Where a servo's flat lead leaves the case, something must keep splashes out, stop the cores from chafing and hold itself in the wall. The lead has three silicone-covered cores, 1.6 mm across, side by side; with the middle core in the outer wall face as datum, the notch is 6.1 mm wide and runs from 1.3 above to the joint with the cover at 1.6 below, through a wall whose inner face is an 8.3 mm radius about an upright axis 10 mm inboard. Below the joint the notch also interrupts a lip of 8.88 mm outer radius on the same axis, round which a 0.5 mm O-ring is stretched and needs support across the gap; 10,000 cases a year are closed this way.

The part must squeeze into place and seal on soft cores, so it is compression-moulded NBR, with a core that forms the way for the lead.

The waist is 6.4 x 3.2 mm in a notch of 6.1 x 2.9, so it is squeezed by 0.3 both ways, and it is square to fill the corners. A flange inside and a collar outside, both 7.2 x 4 mm, trap it in the wall. The flange is curved to the 8.3 mm radius so that it lies flat on the wall.

A tongue 0.8 mm high fills the gap in the lip next to the joint, and its outer face continues the 8.88 mm arc, so the O-ring doesn't sag there.

The three holes are 1.4 mm for 1.6 mm cores. A 0.4 mm slot joins them, so the rubber fills the valleys between the cores. Outside, a nose 5.2 mm long supports the lead where it bends, and its recessed mouth stands clear of the cores.

CAD program (build123d, mm):

```python
"""Grommet. Origin on the lead's middle core, in the case's end face."""

from build123d import *

CASE_L = 40.5
CASE_W = 20
OUTPUT_X = CASE_L / 2 - CASE_W / 2
EDGE_BREAK = 0.2
LIP_R = 8.88
BORE_R = 8.3
CORE_D = 1.6  # 22 AWG silicone
NOSE_W, NOSE_H, NOSE_L, NOSE_R, NOSE_END_R = 6.4, 3.2, 5.2, 0.5, 0.3
MOUTH_W, MOUTH_H, MOUTH_L = 5.2, 2, 0.8
COLLAR_W, COLLAR_H, COLLAR_L, COLLAR_R = 7.2, 4, 1.3, 0.6
FLANGE_X = 16.6
CORE_GRIP = 0.2
WEB_T = 0.4
TONGUE_H = 0.8


def lead_way():
    """The way through the grommet, across x: it grips each core and fills the valleys between them."""
    with BuildSketch(Plane.YZ, mode=Mode.PRIVATE) as sketch:
        with GridLocations(CORE_D, 0, 3, 1):
            Circle((CORE_D - CORE_GRIP) / 2)
        Rectangle(2 * CORE_D, WEB_T)
    return sketch.sketch


def lead_mouth():
    """The end of that way, which stands clear of the cores."""
    with BuildSketch(Plane.YZ.offset(NOSE_L - MOUTH_L), mode=Mode.PRIVATE) as sketch:
        RectangleRounded(MOUTH_W, MOUTH_H, NOSE_END_R)
    return sketch.sketch


hollow = True

inner_x = FLANGE_X - CASE_L / 2
with BuildPart() as grommet:
    # inner flange, curved to lie on the case's wall
    with BuildSketch(Plane.YZ.offset(inner_x)):
        RectangleRounded(COLLAR_W, COLLAR_H, COLLAR_R)
    extrude(amount=-inner_x)
    with Locations((OUTPUT_X - CASE_L / 2, 0, 0)):
        Cylinder(BORE_R, 2 * COLLAR_H, mode=Mode.INTERSECT)
    # tongue that fills the gap in the body's lip and holds the case seal out on its arc
    with BuildSketch(Plane.XY.offset(-NOSE_H / 2)):
        with Locations((inner_x, 0)):
            Rectangle(-inner_x, NOSE_W, align=(Align.MIN, Align.CENTER))
        with Locations((OUTPUT_X - CASE_L / 2, 0)):
            Circle(LIP_R, mode=Mode.INTERSECT)
    extrude(amount=-TONGUE_H)
    # waist, square to fill the corners of the case's notch
    Box(-inner_x, NOSE_W, NOSE_H, align=(Align.MAX, Align.CENTER, Align.CENTER))
    with BuildSketch(Plane.YZ):
        RectangleRounded(NOSE_W, NOSE_H, NOSE_R)
    extrude(amount=NOSE_L)
    fillet(grommet.edges().group_by(Axis.X)[-1], NOSE_END_R)
    with BuildSketch(Plane.YZ):
        RectangleRounded(COLLAR_W, COLLAR_H, COLLAR_R)
    extrude(amount=COLLAR_L)
    fillet(grommet.faces().filter_by(Plane.YZ).filter_by_position(Axis.X, COLLAR_L - 0.01, COLLAR_L + 0.01)[0].outer_wire().edges(), EDGE_BREAK)
    if hollow:
        extrude(lead_way(), 2 * NOSE_L, both=True, mode=Mode.SUBTRACT)
        extrude(lead_mouth(), NOSE_L, mode=Mode.SUBTRACT)

result = grommet.part
```
